A card's locking lever is freed by the thumb of the hand that swings it. The button turns on a 2 mm pin inside the lever's hollow head. The same part should serve the left and right levers, which are mirror images: 8,000 a year.

Taken from the pin's axis, x outward, y rearward:

- The hollow is 11.6 mm high. Its inner wall is at x = -9.5 and its front wall at y = -8.3. It is open outward, where the head ends at x = 6.
- A sprung pawl rests with a flat face at x = -1.2, from y = 4.2 to 10. To free the lever, push that face 1.2 mm inward at about y = 5.7.
- The pawl pushes back with about 5 N and must return the button.
- The thumb pushes rearward, with 30 N at most.
- Walls of the hollow should stop the button both ways.

The job is a small rocker: thumb outside, nose on the pawl, a stop at each end. It is die-cast in zinc and nickel-plated. The casting parts through its mid-height with 0.6° of draft each way, so it is symmetrical and can be turned over for the other lever. At 10.6 mm high it has 0.5 mm of play above and below.

The thumb tab reaches x = 12.5, which is 6.5 mm outside the head. The nose is rounded to 1 mm and touches the pawl's face at y = 5.7. Turning 12° moves it 1.2 mm inward. The thumb bears about 9 mm out, midway along what stands outside the head, so 5 N on the nose needs only 5 × 5.7 / 9 = 3.2 N, plus friction.

A heel runs inward to x = -9.5. It rests on the inner wall when released and meets the front wall after 12°, so the walls take a hard push, not the pawl. A thin wall also runs rearward along the head's open side. The pin's hole is reamed to 2.1 mm to turn freely.

The part in CadQuery (millimetres):

```python
"""Release button. The thumb tab. Its heel meets the head's inner wall at rest and its front wall when pressed."""

import cadquery as cq

DRAFT = 0.6
BUTTON_PIN_D = 2
PAWL_H = 10.6
POCKET_IN = -4.5
BUTTON_AT = (5, -29)


def button_outline():
    """The plan of the tab, with its neck running up into the round tip. Drawn from the lever's pivot, 5 mm inward and 29 mm rearward of the pin."""
    wire = (
        cq.Workplane("XY")
        .polyline([(3.86, -23.8), (4.1, -25.8), (2, -27), (1.3, -30.3), (-4.2, -33), (POCKET_IN, -35.5), (1.5, -33.2), (4.6, -36.2)])
        .threePointArc((11, -34.4), (17.5, -35.1))
        .lineTo(17.5, -33.2)
        .lineTo(10.8, -28.6)
        .lineTo(10.8, -17)
        .lineTo(9.3, -17)
        .lineTo(8.8, -27)
        .lineTo(7.3, -27)
        .lineTo(5.65, -22.93)
        .close()
        .val()
    )
    plan = cq.Face.makeFromWires(wire)
    corners = [v for v in plan.Vertices() if v.X > 8 or -32 < v.Y < -25 or 1 < v.X < 4.7 and v.Y < -33]
    return plan.fillet2D(0.5, corners)


def button_casting():
    """Both halves leave the parting level z = 0 with draft."""
    tab = cq.Workplane(obj=cq.Solid.extrudeLinear(button_outline(), cq.Vector(0, 0, PAWL_H / 2), DRAFT))
    tip = (
        cq.Workplane("XY")
        .moveTo(3.92, -24.3)
        .lineTo(5.6, -23.9)
        .threePointArc((4.8, -22.3), (3.8, -23.3))
        .close()
        .extrude(PAWL_H / 2, taper=DRAFT)
    )
    half = tab.union(tip).translate((-BUTTON_AT[0], -BUTTON_AT[1], 0))
    return half.mirror("XY", union=True)


result = (
    button_casting()
    .faces(">Z")
    .workplane(origin=(0, 0, 0))
    .hole(BUTTON_PIN_D + 0.1)
)
```
